On a motor crank that plucks a fishing line, this lever carries the line's pin and lets the angler change its radius. Take the lever's clamping screw as datum: an M4, 12.5 mm from the crank's axis, with 0.7 mm pitch. Around it the flat crank plate has eight 3.1 mm holes, evenly spaced on an 8 mm radius, one of them 17° off the line from the screw to the crank's axis. The lever must lock in any of them, and be freed by about five turns of the screw without removing it. The pin's foot is 7 mm across, with an M3 thread that a countersunk screw enters from behind. The pin should run at about 40 mm from the crank's axis at least and 64 at most. The line can pull 20 N in any direction, 30 mm above the lever's face. It is used wet and at -20 °C, and 150 are needed a year.

The two radii settle the lever's length: (40 + 64)/2 = 52 mm from screw to line pin, with the screw's 12.5 mm offset added or taken away.

Friction alone would have to hold 20 x 52 = 1040 N mm, so two 3 mm pins, pressed into 2.9 mm seats opposite each other, drop into the plate's holes. Each takes 1040/16 = 65 N. They stand out 3 mm, and five turns of the screw give 3.5 mm of lift, enough to clear them.

The lever is laser cut from 5 mm acetal sheet, which doesn't corrode or need paint, then drilled in a jig. It tapers from 29 to 15 mm over 82 mm. The line's pull bends it most at the line pin's countersink, where about 8.8 mm of width is left: 20 x 32.5/(8.8 x 5²/6) = 18 MPa, about a third of what acetal stands. The countersink is 7.2 mm wide, so the screw's head lies just under the sliding face.

The model, in FreeCAD:

```python
"""Stroke lever. Slackened, lifted and set down in other holes of the plate, it gives the pin eight radii, from 40 (short jig) to 64 (long jig)."""

import FreeCAD as App
import Part
from FreeCAD import Vector

CLEAR_3 = 3.4
SINK_M3 = 7.2
SHEET_T = 5
LEVER_TOP, LEVER_TIP, LEVER_W, LEVER_TIP_W, LEVER_R, LEVER_HOLE = 24, 58, 29, 15, 5, 4.2
INDEX_R = 8
INDEX_L = 6
INDEX_SEAT = 2.9
PIN_R = 52


def paddle(top, tip, width, tip_width, r, thickness):
    corners = [
        Vector(-tip_width / 2, -tip, 0),
        Vector(tip_width / 2, -tip, 0),
        Vector(width / 2, top, 0),
        Vector(-width / 2, top, 0),
    ]
    plate = Part.Face(Part.makePolygon(corners + corners[:1])).extrude(Vector(0, 0, thickness))
    uprights = [e for e in plate.Edges if abs(e.CenterOfMass.z - thickness / 2) < 1e-6]
    return plate.makeFillet(r, uprights)


lever = paddle(LEVER_TOP, LEVER_TIP, LEVER_W, LEVER_TIP_W, LEVER_R, SHEET_T)

holes = [Part.makeCylinder(LEVER_HOLE / 2, SHEET_T + 2, Vector(0, 0, -1))]
for y in (-INDEX_R, INDEX_R):
    holes.append(Part.makeCylinder(INDEX_SEAT / 2, INDEX_L / 2, Vector(0, y, 0)))
holes.append(Part.makeCylinder(CLEAR_3 / 2, SHEET_T + 2, Vector(0, -PIN_R, -1)))
holes.append(Part.makeCone(SINK_M3 / 2, 0, SINK_M3 / 2, Vector(0, -PIN_R, 0)))
for hole in holes:
    lever = lever.cut(hole)

result = lever.removeSplitter()
Part.show(result)
```
